A toy for children of three and over keeps three AA cells in its back. The cover must open only with a tool, and its screw must stay with it when open. Positions are in mm from the middle of the bay, depths inward from the toy's outer face.

- Opening: 61.1 wide and 49.9 high, with an extension 12.5 wide that runs up to 35. Its ledge is 1.8 deep.
- Two slots lie behind the bottom edge, 14 to each side, 8.8 wide, reaching to 27.9 below the middle.
- Screw: 2.6 × 10, its hole 29.5 up. A recess there is 8.8 across and goes 2.4 deeper than the ledge. A nylon washer, 6 × 0.5, grips the thread from behind and lies in a pocket in the recess's floor, 6.3 across and 0.5 deep.
- Cells lie 0.65 below the ledge's plane and must stay in line. With the toy on its back they rest on the cover with about 0.7 N.
- 100,000 a year, indoors.

One screw and two tabs hold the cover, so a parent has only one screw to turn. The plate is ABS, 1.8 mm thick, which brings it flush with the back. It follows the opening with 0.25 mm of gap.

The tabs are 8 mm wide and 1.3 mm thick, and reach 2.4 mm past the bottom edge. The cover is tilted, the tabs go into their slots, and it swings shut. The plate then lies over the cells with about 0.65 mm to spare, which keeps them in the bay without pressing on them.

At the top, a boss 8.4 mm across goes 2.4 mm into its recess. That depth lets the screw's head sink in a 5.4 mm well and still leaves 1.6 mm of plastic under it. The washer on the thread behind the boss keeps the screw captive. Everything draws straight, so a two-plate mould is enough.

The model, in CadQuery:

```python
"""Battery door. The middle of the bay lies at x = 0, z = 98, and the toy's outer face at y = 35; z points up and y out of the back."""

import cadquery as cq

THIN = 1.6  # plastic under the screw's head
DRAFT = 1.0
SCREW_D = 2.6
WELL_D = 5.4
TUBE_D = 8.4
CELL_Z = 98
BAY_HALF = 28.6
BAY_HIGH = 23
BAY_LEDGE = 1.7
BACK_Y = 35
DOOR_T = 1.8
DOOR_SCREW_Z, DOOR_WELL, DOOR_TAB_X, DOOR_TAB_W = 127.5, 2.4, 14, 8


def outward(y, z=0):
    """A workplane at y that faces out of the back, with its own y axis up."""
    return cq.Workplane(cq.Plane(origin=(0, y, z), xDir=(-1, 0, 0), normal=(0, 1, 0)))


def door_outline():
    half, high = BAY_HALF + BAY_LEDGE, BAY_HIGH + BAY_LEDGE
    top, shoulder, bottom = DOOR_SCREW_Z + 5.2, CELL_Z + high, CELL_Z - high
    points = [
        (-half, bottom),
        (half, bottom),
        (half, shoulder),
        (6, shoulder),
        (6, top),
        (-6, top),
        (-6, shoulder),
        (-half, shoulder),
        (-half, bottom),
    ]
    neck = cq.selectors.BoxSelector((-7, shoulder - 1, -1), (7, shoulder + 1, 1))
    return (
        cq.Sketch()
        .polygon(points)
        .vertices(neck)
        .fillet(2.6)
        .reset()
        .vertices(">Y")
        .fillet(4)
        .reset()
        .vertices("<X or >X")
        .fillet(2)
        .reset()
    )


inner, low = BACK_Y - DOOR_T, CELL_Z - BAY_HIGH
seat = inner - DOOR_WELL + THIN
tab_low, tab_high = low - BAY_LEDGE - 2.4, low + 0.6

door = outward(inner).placeSketch(door_outline()).extrude(DOOR_T, taper=DRAFT)

tabs = (
    cq.Workplane("XZ", origin=(0, inner, (tab_low + tab_high) / 2))
    .pushPoints([(-DOOR_TAB_X, 0), (DOOR_TAB_X, 0)])
    .rect(DOOR_TAB_W, tab_high - tab_low)
    .extrude(1.3)
    .edges("|Y")
    .fillet(0.6)
)

tube = outward(inner - DOOR_WELL, DOOR_SCREW_Z).circle(TUBE_D / 2).extrude(DOOR_WELL + 0.5, taper=-DRAFT)
well = outward(seat, DOOR_SCREW_Z).circle(WELL_D / 2).extrude(BACK_Y + 1 - seat, taper=-DRAFT)
screw = outward(25, DOOR_SCREW_Z).circle((SCREW_D + 0.2) / 2).extrude(BACK_Y - 25)

result = door.union(tabs).union(tube).cut(well).cut(screw)
```
